One pin design should serve as hinge for both tape guides and both guide latches of a feeder: four in each, 80,000 a year. Each must come out by itself, without freeing the part in the other lane.

Guide and latch are channels whose two ears straddle the frame. Ears are 0.5 mm thick on the guide and 0.6 mm on the latch, with 3.1 mm holes; over the ears they measure 9.4 and 9.5 mm. The frame between them is 8.05 mm wide and has a reamed 3 mm hole.

Measure inward from the outer ear's outer face. The frame's middle, where the other lane's pin begins, is at 9.95 mm for the guide and 10.0 mm for the latch. Outward there is only 0.30 mm before the pin would stand out beyond the feeder's side. With the pin in place, tools reach the frame from above only, at the lane's middle, 4.7 mm in.

Worst load: 90 N across the pin, from a hard push on the latch.

Separate pins for the two lanes have to end before the frame's middle, yet still pass right through the inner ear. The shank is 9.85 mm long, which leaves at least 0.15 mm to the middle. Its 0.3 mm lead begins only beyond the inner ear.

The head is 7 mm across and 0.25 mm thick. With 0.05 mm of play to the ear it just fills the 0.30 mm at the latch. A head this thin is hard to form, so it is headed thicker and ground flat.

The 2.98 mm shank slides in by hand. An M2.5 set screw from above holds it, in a groove 2.4 mm wide and 2.5 mm in diameter, centred 4.75 mm from the head. Any burr from the screw stays below the shank's surface, so the pin still pulls out.

Even with all 90 N on one ear, 0.45 mm from the frame, bending is 90 × 0.45/2.6 = 16 MPa. Wear under the thin ears matters more, so I use 420, hardened to 48 HRC and ground.

The part in build123d (millimetres):

```python
"""Pivot pin. Carries one guide or latch. It is pushed in by hand from its lane's side, and a set screw in its groove holds its head, at z = 0, clear of the ear."""

import math
from build123d import *

DOWEL_D, EDGE_BREAK, PIN_LEAD = 3, 0.2, 0.3
SIDES = (-1, 1)  # near, far


def box(x0, x1, y0, y1, *radius):
    return [(x0, y0, *radius), (x1, y0, *radius), (x1, y1, *radius), (x0, y1, *radius)]


PIVOT_PIN = (DOWEL_D - 0.02, 9.85)
PIVOT_HEAD = (7, 0.25)
PIVOT_GROOVE_AT, PIVOT_GROOVE_W, PIVOT_GROOVE_D = 4.75, 2.4, 2.5  # from the head


def outline(corners):
    """A face in XY, facing +Z, through corners (x, y) or (x, y, radius)."""
    points = [Vector(c[0], c[1]) for c in corners]
    turns = []
    for k, (p, corner) in enumerate(zip(points, corners)):
        a, b = (points[k - 1] - p).normalized(), (points[(k + 1) % len(points)] - p).normalized()
        if len(corner) == 2:
            turns.append([p])
            continue
        half = math.acos(a.dot(b)) / 2
        run = corner[2] / math.tan(half)
        turns.append([p + a * run, p + (a + b).normalized() * corner[2] * (1 / math.sin(half) - 1), p + b * run])
    return joined(turns)


def joined(turns):
    """A face in XY, facing +Z, from single points and three-point arcs with straight lines between them."""
    edges = []
    for turn, following in zip(turns, turns[1:] + turns[:1]):
        if len(turn) == 3:
            edges.append(Edge.make_three_point_arc(*turn))
        if Vector(turn[-1]) != Vector(following[0]):
            edges.append(Edge.make_line(turn[-1], following[0]))
    face = Face(Wire(edges))
    return face if face.normal_at().Z > 0 else joined([turn[::-1] for turn in turns[::-1]])


def turned(corners):
    """Half a section (radius, z), to revolve about Z."""
    return Plane.XZ * outline(corners)


(d, length), (head, high), groove = PIVOT_PIN, PIVOT_HEAD, [PIVOT_GROOVE_AT + s * PIVOT_GROOVE_W / 2 for s in SIDES]
with BuildPart() as pin:
    revolve(turned([(0, -high), (head / 2, -high, EDGE_BREAK), (head / 2, 0), (d / 2, 0), (d / 2, length - PIN_LEAD), ((d - PIN_LEAD) / 2, length), (0, length)]), Axis.Z)
    revolve(turned(box(PIVOT_GROOVE_D / 2, d, *groove)), Axis.Z, mode=Mode.SUBTRACT)

result = pin.part
```
